This part carries a motor shaft's rear bearing, a 5 N m brake and two sets of pillars inside a robot joint, dry, at 0 to 45 °C; 600 are needed a year. Heights count from the housing's shelf toward the cap: the housing is bored 111 mm below the shelf and 143 mm above it, with M4 threads on a 129 mm circle at 20, 110, 200 and 290° and, on the same circle at 45, 135, 225 and 315°, reliefs in the shelf 4.5 mm wide and 1 mm deep for the ends of studs; the windings end at −4 mm, the 42 × 7 mm bearing lies at 1 to 8 mm, pushed capward with 75 N, and the brake (bore 39 mm, three M3 screws on a 76 mm circle at 30, 150 and 270°) stands at 8 mm. Also at 8 mm, M4 pillars with 8 mm studs stand at 45, 135, 225 and 315° on circles of 96 and 129 mm, and at 90° the motor's leads come through with a 20.6 × 6.8 mm plug, 9 mm high at its latch.

Nearly everything here is round and must run true, so I turn a 6061 disc and then drill, tap and slot it on the mill.

The disc is 139 mm across, 2 mm clear of the chamber all round, and 8 mm thick. A pilot of 110.96 mm centres it in the housing; it is 3 mm deep and so stays 1 mm off the windings.

The bearing pocket is 42.02 mm wide and 7 mm deep, above a lip with a 39 mm bore. That sets the bearing flush with the top, where the brake's foot covers its outer ring and holds it against the 75 N.

The brake's reaction is small: 5 / (0.038 × 3) = 44 N per screw. At 90° a slot of 24 × 12.6 mm lets the motor plug through edgewise.

CAD program (CadQuery, mm):

```python
"""Brake plate 32."""

import math

import cadquery as cq

SLIP = 0.04  # play of a spigot or pilot
RING_PLAY = 0.02
LEAD, BREAK = 0.5, 0.3  # lead-in chamfer, broken edge
CLEAR = {2: 2.4, 2.5: 2.9, 3: 3.4, 4: 4.5, 5: 5.5}
HEAD = {2: 3.8, 2.5: 4.5, 3: 5.5, 4: 7, 5: 8.5}  # ISO 4762

rear = (30, 42, 7)
pilot, plate = 3, 8
plate_angles, brake_screw, brake_angles = (20, 110, 200, 290), 3, (30, 150, 270)
pillar, pillar_radius, pillar_angles = 4, 48, (45, 135, 225, 315)
way, motor_angle, motor_plug = 49, 90, (22, 24, 10)

cap_radius = 64.5
stator_bore, motor_pilot, phase_wire, plate_radius = 87, 111, 3.2, 64.5
brake_circle = 76
plate_d = 2 * plate_radius + HEAD[pillar] + 3


def around(radius, angles):
    """Places on a circle."""
    return [(radius * math.cos(math.radians(a)), radius * math.sin(math.radians(a))) for a in angles]


coil_radius = (motor_pilot + stator_bore) / 4


def lead_slot():
    """Radii at which the slot's inner and outer round ends have their centres, and its width. It is for the motor's leads; their plug passes it edgewise."""
    wide = 3 * phase_wire + 3
    outer = max(coil_radius + 2, way - wide / 2)
    return min(coil_radius + 1, outer + wide - motor_plug[1]), outer, wide


def make_brake_plate():
    """Its origin is the face that seats on the housing's shelf."""
    inner, outer, wide = lead_slot()
    spigot = (
        cq.Workplane("XY")
        .circle((motor_pilot - SLIP) / 2)
        .extrude(-pilot)
        .faces("<Z").edges().chamfer(LEAD)
    )
    return (
        cq.Workplane("XY")
        .circle(plate_d / 2)
        .extrude(plate)
        .edges("%CIRCLE").chamfer(BREAK)
        .union(spigot)
        .faces(">Z").workplane(origin=(0, 0, 0))
        .cboreHole(rear[1] - 3, rear[1] + RING_PLAY, rear[2])
        .faces(">Z").edges(cq.selectors.RadiusNthSelector(0)).chamfer(BREAK)
        .faces("<Z").edges(cq.selectors.RadiusNthSelector(0)).chamfer(BREAK)
        .faces(">Z").workplane(origin=(0, 0, 0))
        .pushPoints(around(plate_radius, plate_angles))
        .hole(CLEAR[pillar])
        .faces(">Z").workplane(origin=(0, 0, 0))
        .pushPoints(around(brake_circle / 2, brake_angles))
        .hole(brake_screw)
        .faces(">Z").workplane(origin=(0, 0, 0))
        .pushPoints(around(pillar_radius, pillar_angles) + around(cap_radius, pillar_angles))
        .hole(pillar)
        .faces(">Z").workplane(origin=(0, 0, 0))
        .pushPoints(around((inner + outer) / 2, [motor_angle]))
        .slot2D(outer - inner + wide, wide, motor_angle)
        .cutThruAll()
    )


result = make_brake_plate()
```
